A thin line returns separated oil from a fixed filter to the suction tube of a compressor capsule that sways on rubber mounts. Datum: the pipe's end in the filter; x, y, z in mm, z up.

- Filter: socket 3.1 mm, 4 deep, opening toward +x.
- Suction tube, on the capsule: the same socket, also opening toward +x; the pipe ends at (57.3, -159.1, 138).
- A bracket on the cabinet can hold the line at (79, -19.6, 72), along y, with a clip 10 mm wide.
- The capsule moves by a millimetre or so in any direction, and shakes at 58 Hz.
- A little oil and helium, below 2.3 MPa. An orifice in the filter sets the flow.
- 1,200 a year.

The line must be soft enough to follow the capsule, yet too stiff to ring at 58 Hz. I use soft copper tube, 3 mm outside with a 1 mm wall, bent on one former. Its 1 mm bore suffices, as the orifice sets the flow.

Five bends of 10 mm radius make six legs along the axes. From the filter the pipe runs 79 mm across, 72 up and 38.6 back. The clip sits in the middle of that third leg, on 18.6 mm of straight tube, and keeps the capsule's movement away from the filter's braze.

Beyond it come 66 mm up, 120.5 back and 21.7 into the suction tube. These three legs stand at right angles, so whichever way the capsule moves, at least one of them bends instead of being pulled. I estimate the first natural frequency at 160 Hz, well above running speed; that is still to be tested.

CAD program (OpenSCAD, mm):

```openscad
// Oil capillary.

$fn = 96;

CAPILLARY_D = 3;
CAPILLARY_WALL = 1;
CAPILLARY_BEND = 10;
CAPILLARY_DEEP = 4;
BASE_T = 3;
BASE_UNDER = 79;
DECK = BASE_UNDER + BASE_T;
POST_FRONT = 487.5;
CAPSULE_X = 105;
CAPSULE_Y = 328;
MOUNT_HIGH = 30;
CAPSULE_Z = DECK + MOUNT_HIGH;
BASE_RADIUS = 3;
WRAP_END = 990;
GROOVE_END = WRAP_END + 15;
PORT_SEAL_SUCTION = 25;
PORT_SEAL_PLAY = 0.2;
SUCTION_TUBE_D = PORT_SEAL_SUCTION - PORT_SEAL_PLAY;
CAPILLARY_H = 491;
FILTER_LONG = 50;
FILTER_CAP = 15;
FILTER_SPAN = FILTER_LONG + 2 * FILTER_CAP;
DRAIN_Z = 465;
DRAIN_FILTER_X = -70;
FILTER_CLIP_SEAT = 18.3;
FILTER_CLIP_T = 0.7;
// clipped in the middle of the third leg, its first mode is estimated at 160 Hz, and the last three legs still follow the capsule
CAPILLARY_RUN_X = 85;
CAPILLARY_RUN_Z = 537;
CAPILLARY_RUN_RISER_Y = 432;
DRAIN_Y = POST_FRONT + 2 * FILTER_CLIP_T - FILTER_CLIP_SEAT;
eps = 0.01;

// A point on the middle line of the compressor's spiral groove, from the capsule's axis. The suction tube stands over the groove's outer end.
function involute(angle) =
    let (reach = BASE_RADIUS * angle * PI / 180)
    [BASE_RADIUS * cos(angle) + reach * sin(angle),
     BASE_RADIUS * sin(angle) - reach * cos(angle)];

SUCTION_XY = [CAPSULE_X, CAPSULE_Y] + involute(GROOVE_END);
OIL_CAPILLARY = [
    [DRAIN_FILTER_X + FILTER_SPAN - CAPILLARY_DEEP, DRAIN_Y, DRAIN_Z],
    [CAPILLARY_RUN_X, DRAIN_Y, DRAIN_Z],
    [CAPILLARY_RUN_X, DRAIN_Y, CAPILLARY_RUN_Z],
    [CAPILLARY_RUN_X, CAPILLARY_RUN_RISER_Y, CAPILLARY_RUN_Z],
    [CAPILLARY_RUN_X, CAPILLARY_RUN_RISER_Y, CAPSULE_Z + CAPILLARY_H],
    [CAPILLARY_RUN_X, SUCTION_XY[1], CAPSULE_Z + CAPILLARY_H],
    [SUCTION_XY[0] + SUCTION_TUBE_D / 2 - CAPILLARY_DEEP, SUCTION_XY[1], CAPSULE_Z + CAPILLARY_H]
];

points = [for (c = OIL_CAPILLARY) c - OIL_CAPILLARY[0]];

function way(a, b) = (b - a) / norm(b - a);

// A straight rod between two points.
module leg(d, from, to) {
    w = way(from, to);
    translate(from)
        rotate([0, acos(w[2]), atan2(w[1], w[0])])
            cylinder(d = d, h = norm(to - from));
}

// A quarter turn at a square corner.
module bend(d, corner, way_in, way_out) {
    r = CAPILLARY_BEND;
    x = -way_out;
    y = way_in;
    z = cross(x, y);
    o = corner + (way_out - way_in) * r;
    multmatrix([for (i = [0:2]) [x[i], y[i], z[i], o[i]]])
        rotate_extrude(angle = 90)
            translate([r, 0])
                circle(d = d);
}

// A round rod along the whole path, longer by extra at both ends.
module run(d, extra = 0) {
    last = len(points) - 1;
    setback = CAPILLARY_BEND - eps; // legs reach a little into the bends
    for (i = [0:last - 1]) {
        w = way(points[i], points[i + 1]);
        leg(d,
            points[i] + w * (i == 0 ? -extra : setback),
            points[i + 1] - w * (i == last - 1 ? -extra : setback));
    }
    for (i = [1:last - 1])
        bend(d, points[i], way(points[i - 1], points[i]), way(points[i], points[i + 1]));
}

difference() {
    run(CAPILLARY_D);
    run(CAPILLARY_D - 2 * CAPILLARY_WALL, extra = eps);
}
```
